Between the two jaws of a gripper, the guide slot is open above the moving drive piece. This cover keeps chips and fingers out of it. Heights in mm from the gripper's base.
- Seat: a pocket 26.3 square with corner radius 4.15, floor at 57, crossed by the 11 mm slot. M3 threads on an 18 mm square, centred.
- Below: the drive piece rises to 56.7, and the jaws slide under at 56.8.
- Above: the customer's gripper fingers pass at 59.7, and nothing may reach them.
- Screws: countersunk M3 × 6, head 6 across.
- Dry indoor use, no load but handling.
- 1,500 a year.

The room above and below decides the thickness. A countersunk M3 head of 6 mm is less than 2 deep, so 2 mm sheet takes it whole. The top then lies at 59, 0.7 under the fingers. The underside stays flat, since the drive piece comes within 0.3 of it.

The outline is 26 square with 4 mm corners, 0.15 clear of the pocket all round. The four holes have 3.4 clearance and a 6.1 countersink.

Stainless 304 needs no coating that handling could scratch off. A flat outline calls for no tool, so it is laser-cut; the holes are drilled and countersunk in a jig, and tumbling takes off the burrs.

The model, in CadQuery:

```python
"""Wedge cover, with Z up from its underside, which lies 57 above the gripper's base."""

import cadquery as cq

COVER_W = 26
COVER_R = 4
COVER_PITCH, COVER_SCREW = 18, 3
COVER_T = 2
COVER_SINK_D = 6.1
CLEARANCE = {2.5: 2.9, 3: 3.4, 5: 5.5}

cover = (
    cq.Workplane("XY")
    .rect(COVER_W, COVER_W)
    .extrude(COVER_T)
    .edges("|Z")
    .fillet(COVER_R)
    .faces(">Z")
    .workplane(origin=(0, 0, COVER_T))
    .rarray(COVER_PITCH, COVER_PITCH, 2, 2)
    .cskHole(CLEARANCE[COVER_SCREW], COVER_SINK_D, 90)
)

result = cover
```
